Two a year are needed of the main weight that keeps a small ROV upright and nearly neutral in fresh water: it should pull down with 15 to 16 N when submerged. It hangs under a 10 mm plastic floor plate, 23 mm above the ground on which the vehicle stands, and must stay at least 4 mm clear of that ground. Four M5 x 25 screws come down through the plate at ±18 mm along and ±84 mm across from the bar's centre, and pass 16 to 19 mm of plate and trim weights before they reach the bar.

Lead would be smaller, but it is soft, holds no thread and is unpleasant to handle. Plain steel rusts. Stainless 316 needs no coating that could chip.

A flat bar of 60 x 18 mm, sawn to 210 mm, has 225 cm³ and weighs 1.8 kg, or 15.5 N in water. At 18 mm thick it hangs 5 mm above the ground.

The screws come from above, so the bar itself is the nut: four M5 threads go right through it. Under the thickest stack 6 mm of screw is left in the thread, a little more than its diameter. With the trim weights taken out, 15 mm engages and still does not come through. The holes are drilled and tapped in a jig, and nothing else is machined.

CAD program (OpenSCAD, mm):

```openscad
// Ballast bar.

$fn = 96;

BALLAST_L = 210;
BALLAST_W = [60, 50];
BALLAST_T = [18, 4];
BALLAST_PITCH = 36;
SEAT_PITCH = 168;
eps = 0.01;

function grid(at, pitch) =
    [for (a = [1, -1], b = [1, -1]) [at[0] + a * pitch[0] / 2, at[1] + b * pitch[1] / 2]];

BALLAST_HOLES = grid([0, 0], [BALLAST_PITCH, SEAT_PITCH]);
width = BALLAST_W[0];
thick = BALLAST_T[0];

module bar() {
    difference() {
        translate([-width / 2, -BALLAST_L / 2, -thick])
            cube([width, BALLAST_L, thick]);
        for (p = BALLAST_HOLES)
            translate([p[0], p[1], -thick - eps])
                cylinder(h = thick + 2 * eps, d = 5);
    }
}

bar();
```
